We need a piece that holds the shoulder reducer inside the end of the upper arm, from the shoulder's near cheek. Take the cheek's outer face as datum.

The cheek is 8 mm thick, with a 116 mm bore and eight M5 threads on a 128 mm circle. The reducer's flange is 115 mm across and seats 19.5 mm inward of the datum. It has twelve 4.5 mm holes on a 102 mm circle. From that seat, its 90 mm body runs 27.5 mm outward and must be centred closely.

The upper arm is already in its fork when the reducer goes in, so everything has to enter through the bore from outside. A belt runs across the outside, its near edge 12.5 mm from the datum. Peak torque is 157 N m. Thirty a year.

The reducer's 115 mm flange just passes the cheek's 116 mm bore. So the carrier is a sleeve with the reducer screwed to its inner end, and the two go in as one cartridge.

It is turned from 6061 bar and drilled on the mill. The bore is 90 H7 and 29.5 mm long, which covers the whole 27.5 mm body. The sleeve is 115.84 mm outside, so its wall is 12.9 mm, with room for twelve M4 threads 10 mm deep on the 102 mm circle.

Outside, a flange 140 mm across and 10 mm thick lies on the cheek and stays 2.5 mm under the belt. Its eight M5 heads have to stay under it too. They are counterbored with 4.6 mm of metal beneath, so their tops end at 9.6 mm. At peak torque each screw sees 157 / (8 x 0.064) = 307 N, which friction under the flange can carry.

The model, in CadQuery:

```python
"""Reducer carrier. Holds the J2 reducer inside the upper arm's end; z = 0 lies on the cheek."""

import cadquery as cq

PITCH = {3: 0.5, 4: 0.7, 5: 0.8, 6: 1, 8: 1.25, 10: 1.5}
TAP_DRILL = {3: 2.5, 4: 3.3, 5: 4.2, 6: 5, 8: 6.8}
CLEAR = {3: 3.4, 4: 4.5, 5: 5.5, 6: 6.6, 8: 9, 10: 12}
SINK = {3: 6, 4: 8, 5: 9.5, 6: 11, 8: 15}  # counterbores for cap screws
LEAD = 0.5  # lead-in of bores and spigots
WIDE_FIT = 0.08


UNIT_25_CIRCLE, UNIT_25_COUNT, UNIT_25_BODY, UNIT_25_END = 102, 12, 90, -33.5  # hollow strain wave reducers; z = 0 is the flange's seat
DRIVEN_RECESS = 3
BELT_OUT = 17  # from a motor's flange to the middle of its belt
CHEEK_OUT = 74
J2_SEAT = -CHEEK_OUT - BELT_OUT + DRIVEN_RECESS - UNIT_25_END
CARRIER_D, CARRIER_FLANGE, CARRIER_T, CARRIER_CIRCLE, CARRIER_GRIP = 116, 140, 10, 128, 4.6
CARRIER_L = CHEEK_OUT + J2_SEAT


def tapped(body, face, circle, count, d, depth):
    """Blind threads, with the core hole three pitches deeper."""
    for diameter, deep in ((d, depth), (TAP_DRILL[d], depth + 3 * PITCH[d])):
        body = (
            body.faces(face)
            .workplane(origin=(0, 0, 0))
            .polarArray(circle / 2, 0, 360, count)
            .hole(diameter, deep)
        )
    return body


carrier = (
    cq.Workplane("XY")
    .circle(CARRIER_FLANGE / 2)
    .circle(UNIT_25_BODY / 2)
    .extrude(CARRIER_T)
    .union(
        cq.Workplane("XY")
        .circle(CARRIER_D / 2 - WIDE_FIT)
        .circle(UNIT_25_BODY / 2)
        .extrude(-CARRIER_L)
    )
    .faces("<Z or >Z")
    .edges()
    .chamfer(LEAD)
)
carrier = (
    carrier.faces(">Z")
    .workplane(origin=(0, 0, 0))
    .polarArray(CARRIER_CIRCLE / 2, 22.5, 360, 8)
    .cboreHole(CLEAR[5], SINK[5], CARRIER_T - CARRIER_GRIP, CARRIER_T)
)
carrier = tapped(carrier, "<Z", UNIT_25_CIRCLE, UNIT_25_COUNT, 4, 10)

result = carrier
```
